The handlebar column of a ride-on scooter moves two tie rods by an arm at its foot, which also limits how far the bar turns.

- Datum: the column's axis. The stem is 20 mm in diameter, with two flats 16 mm apart that face fore and aft; a nut and washer clamp the arm on it.
- The tie rods' M8 bolts stand 58 mm behind the axis, 18 mm to each side.
- A fixed upright pin, 16 mm in diameter, stands 44 mm ahead of the axis. The bar must stop at 25° each way.
- Steering takes about 9 N m; a rider heaving against the stop gives 30 N m.
- 300 a year, in dry conditions but hard to reach once built in.

Everything lies in one plane, so the arm is a single laser-cut plate: 6 mm of S355 steel, zinc plated because it can hardly be repainted later.

The hole copies the stem's flats with 0.3 mm of play, so the arm can't slip round. Two levers run from a hub of 20 mm radius to eyes of 12 mm radius, with 8.4 mm holes for the bolts.

Toward the pin stand two ears, 16 mm wide. Each is set at 25° and offset by half the pin plus half its own width, so its flank meets the pin just at full lock. There 30 N m gives 30 / 0.044 = 680 N. The ear leaves the hub 26 mm further in: 17.7 N m over 256 mm³ is 69 MPa, a fifth of yield.

The part in build123d (millimetres):

```python
"""Column arm."""

import math
from build123d import *

SIDES = (-1, 1)  # left, right
LOCK = 25
ARM_T = 6
BEARING = (20, 42, 12, 27)
FLATS = 16
COLUMN_ARM = (58, 18)
ARM_HUB, ARM_EYE, ARM_PLAY, BALL_HOLE = 20, 12, 0.3, 8.4
STOP_D = 16
STOP_OUT = 44
STOP_EAR = 16


def flatted(d, flats):
    with BuildSketch() as shape:
        Circle(d / 2)
        Rectangle(flats, d, mode=Mode.INTERSECT)
    return shape.sketch


def lever(ball):
    """From the hub out to a ball's bolt."""
    reach = math.hypot(*ball)
    lean = math.acos((ARM_HUB - ARM_EYE) / reach)
    with BuildSketch() as arm:
        with Locations(Rotation(0, 0, math.degrees(math.atan2(ball[1], ball[0])))):
            Circle(ARM_HUB)
            Polygon(*[(x + r * math.cos(lean), side * r * math.sin(lean)) for x, r, side in ((0, ARM_HUB, -1), (reach, ARM_EYE, -1), (reach, ARM_EYE, 1), (0, ARM_HUB, 1))], align=None)
        with Locations(ball):
            Circle(ARM_EYE)
    return arm.sketch


balls = [(COLUMN_ARM[0], side * COLUMN_ARM[1]) for side in SIDES]
ears = SIDES

with BuildPart() as arm:
    with BuildSketch():
        add([lever(ball) for ball in balls])
        for side in ears:  # each ear meets the stop pin at full lock
            with Locations(Rotation(0, 0, 180 + side * LOCK) * Pos(0, side * (STOP_D + STOP_EAR) / 2)):
                with Locations((STOP_OUT / 2 + 4, 0)):
                    RectangleRounded(STOP_OUT + 8, STOP_EAR, 3)
        add(flatted(BEARING[0] + ARM_PLAY, FLATS + ARM_PLAY), mode=Mode.SUBTRACT)
        with Locations(*balls):
            Circle(BALL_HOLE / 2, mode=Mode.SUBTRACT)
    extrude(amount=ARM_T)

result = arm.part
```
